- Function: keeps a mower's rubber track from sliding off sideways on a bank, by running between the guide horns of its lower run.
- Datum: the pivot of the roller bogie, above the track's middle. The part rocks with the bogie, 15° each way.
- The track's inner face is 70 mm below the datum. Horns 22 mm high stand on it in pairs, 20 mm apart, at a pitch of 55 mm.
- The rollers touch the track 100 mm ahead and behind. Beyond them it can climb at up to 21° to the part, when the bogie is at the end of its swing.
- A fixed beam passes overhead, its underside 6 mm below the datum.
- The part is welded to the edge of an arm, 50 mm long, which ends 6 mm beside the track's middle, from 32 to 42 mm down.
- Side load: 2.7 kN at worst, on a 45° bank.
- Mud, grit; 600 a year.

A 12 mm bar on edge leaves 4 mm to the horns on each side and meets the arm at 6 mm. I cut it by laser from S355 plate.

It is 260 mm long. The full thickness runs for 223 mm, so it always spans four pitches of horns and shares the load among them. Spread evenly, the 2.7 kN bends each overhang with about 45 N m at the arm, or 59 MPa in the 32 mm height.

Both ends are ground to a point with 15° flanks and a 2 mm land, so that a horn arriving off-centre is led in and not struck.

The lower edge runs 6 mm above the track and rises another 6 mm at the tips. Past a roller the track can climb 30 × tan 21° = 11.5 mm, which the 12 mm there just allows. The top slopes down toward the ends, because at full height a tip would hit the beam when the bogie rocks.

The model, in OpenSCAD:

```openscad
// Guide keel, drawn lying on its side: x runs along the track, y up from the lower edge, z across. The bogie's pivot is at (0, 64, 6).

$fn = 96;

KEEL_T = 12;
KEEL_HALF = 130;
KEEL_Z = [32, 64];
KEEL_FOOT = 25;  // it runs between the guide horns, 6 above the track
KEEL_LEAD = 15;  // the ground points that lead the horns in
KEEL_LAND = 2;
eps = 0.01;

high = KEEL_Z[1] - KEEL_Z[0];
land = (KEEL_T - KEEL_LAND) / 2;
half = [
    [KEEL_HALF - 25, 0, 40],
    [KEEL_HALF, 6, 0],
    [KEEL_HALF, 18, 0],
    [KEEL_FOOT + 15, high, 30]
];

function xy(c) = [c[0], c[1]];
function unit(v) = v / norm(v);

// The arc that rounds the corner p between its neighbours, counterclockwise.
function arc(before, p, after, r, steps = 12) =
    let (
        back = unit(before - p),
        on = unit(after - p),
        bend = acos(back * on) / 2,
        centre = p + unit(back + on) * r / sin(bend),
        start = atan2(back[0], -back[1]),
        turn = 180 - 2 * bend
    )
    [for (i = [0:steps])
        let (a = start + turn * i / steps)
        centre + r * [cos(a), sin(a)]];

// A flat face from its convex corners [x, y, radius], counterclockwise.
module outline(corners) {
    n = len(corners);
    polygon([
        for (k = [0:n - 1])
            let (c = corners[k])
            each c[2] > 0
                ? arc(xy(corners[(k + n - 1) % n]), xy(c), xy(corners[(k + 1) % n]), c[2])
                : [xy(c)]
    ]);
}

// The wedges ground off both faces at both ends.
module points() {
    rotate([90, 0, 0])
        linear_extrude(height = 2 * high, center = true)
            for (s = [-1, 1], face = [-1, 1])
                translate([0, KEEL_T / 2])
                    polygon([
                        [s * (KEEL_HALF + eps), face * (KEEL_T / 2 + eps)],
                        [s * (KEEL_HALF + eps), face * (KEEL_T / 2 - land - eps * tan(KEEL_LEAD))],
                        [s * (KEEL_HALF - (land + eps) / tan(KEEL_LEAD)), face * (KEEL_T / 2 + eps)]
                    ]);
}

module guide_keel(pointed = true) {
    // takes the side load of a bank from the horns, and rocks with the rollers
    difference() {
        linear_extrude(height = KEEL_T)
            outline(concat(half, [for (k = [len(half) - 1:-1:0]) [-half[k][0], half[k][1], half[k][2]]]));
        if (pointed)
            points();
    }
}

guide_keel();
```
